Two lamps on a server's backplane must be seen on the front of a drive caddy. Positions are from the drive's middle, the front screen's rear face and the tray's underside. The lamps lie 52.4 left and 164 back, 12.7 and 16.9 up; the front windows, 2.6 wide and 3.0 high, lie 49.3 left and 23.3 forward, 7.9 and 12.1 up. Between them is a tunnel from 51.45 to 53.3 left, bounded inside by a tray wall 11.2 high. Notches in this wall, 2.8 wide and cut down to 9.7 up, at 50.6, 98.6 and 144.6 back, let in toes that then slide 1.4 back behind it. A wider gap, from 124.4 to 130.2 back and down to 7.5 up, lets in a pad at 128. At its front end the wall is only 6.4 high as far as 2 back, and rises to its full height at 17.5. The screen has openings 3.0 high, 7.9 and 12.1 up, from 50.3 left outward. The outer rail has slots, 3.6 x 1, at 128 back (8.8 and 17 up) and at 158.3 back (5.6 and 17 up), and two tongues, 8.6 and 14.7 up, that lap 1.2 over whatever slides back beneath them. The caddy has no power, and the yearly number is 300,000.

Without power, the light itself has to travel 186 mm. Clear acrylic does that with little loss, and a polished mould gives the smooth flanks. Light entering the end face stays within 42 degrees of the axis, so it meets a straight flank at 48 degrees or more and is totally reflected.

Each rod is 1.6 thick, to fit the 1.85 tunnel, and 2.6 high; its front tip widens to 2.2. The steps of 4.8 down and 3.1 inward are spread over 15 and 16 mm, with bends of 12 mm radius, to keep the turns gentle.

Three thin ties join the rods into one moulding, so there is one piece to handle. Two of them carry pads and lugs for the rail's slots. The piece is laid in 1.4 forward and slid back: the rear tie goes under the tongues, three toes below the lower rod pass behind the tray's wall, and the two front lugs click in. The gate sits at the tie near mid-length, far from the end faces.

CAD program (FreeCAD, mm):

```python
"""Light pipes. Two rods in one moulding; thin ties carry lugs that sit in the left rail's slots"""

import math

import FreeCAD as App
import Part
from FreeCAD import Vector

TIP_Y = 163
SHEET_T = 0.6
SIDE_X = 53.9
HEIGHT = 25.5
LUGS = [(128, 8.8), (128, 17), (158.3, 5.6), (158.3, 17)]
LANCE_LAP = 1.2
PIPE_T = 1.6
PIPE_H = 2.6
PIPE_TIP_W = 2.2
PIPE_RISE = 4.8
PIPE_X = -SIDE_X + SHEET_T + 0.1  # outer face, inside the left rail
LAMP_X, LAMP_ZS = -49.3, (7.9, 12.1)
PIPE_UNDER = LAMP_ZS[0] + PIPE_RISE - PIPE_H / 2
PIPE_JOG, PIPE_CLIMB, PIPE_R, PIPE_TIE_Y = (2, -14), (2, 17), 12, 72
TIE_W, TIE_T, LUG_PAD, TOES, TOE_H = 2, 1.3, (3.6, 2), (52, 100, 146), 1.4
LUG, PIPE_SLIDE = (3.3, 0.8), LANCE_LAP + 0.2  # the pipes slide back under the lances, so their rear lugs are shorter
FACE_Y = -23.3
SEAT_Y = -18.5


def prism(points, direction):
    """A closed outline, extruded."""
    return Part.Face(Part.makePolygon(points + points[:1])).extrude(direction)


def pipe_flank(x_rear, x_front):
    """One side of the light pipes, seen from above."""
    return [(x_rear, TIP_Y), (x_rear, PIPE_JOG[0]), (x_front, PIPE_JOG[1]), (x_front, FACE_Y)]


def rod(z):
    """A climbing rod seen from the side, as wide as the plan needs."""
    half = PIPE_H / 2
    slope = math.atan2(PIPE_RISE, PIPE_CLIMB[1] - PIPE_CLIMB[0])
    shift = half * math.tan(slope / 2)
    low, high = z, z + PIPE_RISE
    under = [(PIPE_CLIMB[0] + shift, low - half), (PIPE_CLIMB[1] + shift, high - half)]
    over = [(PIPE_CLIMB[0] - shift, low + half), (PIPE_CLIMB[1] - shift, high + half)]

    outline = (
        [(FACE_Y, low - half), *under, (TIP_Y, high - half)]
        + [(TIP_Y, high + half), *over[::-1], (FACE_Y, low + half)]
    )
    body = prism([Vector(-SIDE_X, *point) for point in outline], Vector(SIDE_X, 0, 0))

    def corner(point):
        middle = Vector(-SIDE_X / 2, *point)
        return min(body.Edges, key=lambda edge: edge.CenterOfMass.distanceToPoint(middle))

    body = body.makeFillet(PIPE_R, [corner(over[0]), corner(under[1])])
    return body.makeFillet(PIPE_R + PIPE_H, [corner(under[0]), corner(over[1])])


def block(y, z, width, height, depth, radius=0):
    """A block centred on (y, z) that starts at the pipes' outer face."""
    corner = Vector(min(PIPE_X, PIPE_X + depth), y - width / 2, z - height / 2)
    body = Part.makeBox(abs(depth), width, height, corner)
    if not radius:
        return body
    middle = PIPE_X + depth / 2
    return body.makeFillet(radius, [e for e in body.Edges if abs(e.CenterOfMass.x - middle) < 1e-4])


plan = prism(
    [
        Vector(x, y, 0)
        for x, y in pipe_flank(PIPE_X, LAMP_X - PIPE_TIP_W / 2)
        + pipe_flank(PIPE_X + PIPE_T, LAMP_X + PIPE_TIP_W / 2)[::-1]
    ],
    Vector(0, 0, HEIGHT),
)
bends = [
    e
    for e in plan.Edges
    if abs(e.CenterOfMass.z - HEIGHT / 2) < 1e-4 and SEAT_Y < e.CenterOfMass.y < PIPE_CLIMB[1]
]
plan = plan.makeFillet(PIPE_R, bends)
pipes = [rod(z).common(plan) for z in LAMP_ZS]

top = LAMP_ZS[1] + PIPE_RISE
for y, z in [(PIPE_TIE_Y, LAMP_ZS[0] + PIPE_RISE), LUGS[0], LUGS[2]]:
    pipes.append(block(y, (z + top) / 2, TIE_W, top - z, TIE_T))
for y, z in LUGS[::2]:
    pipes.append(block(y, z, *LUG_PAD, TIE_T, 0.5))
# Toes under the lower rod pass notches in the tray's wall and slide behind it
for y in TOES:
    pipes.append(block(y, PIPE_UNDER, TIE_W, 2 * TOE_H, PIPE_T, 0.3))
for (y, z), less in zip(LUGS, (0, 0, PIPE_SLIDE, PIPE_SLIDE)):
    pipes.append(block(y + less / 2, z, LUG[0] - less, LUG[1], -0.6, 0.3))

result = pipes[0].multiFuse(pipes[1:]).removeSplitter()
Part.show(result)
```
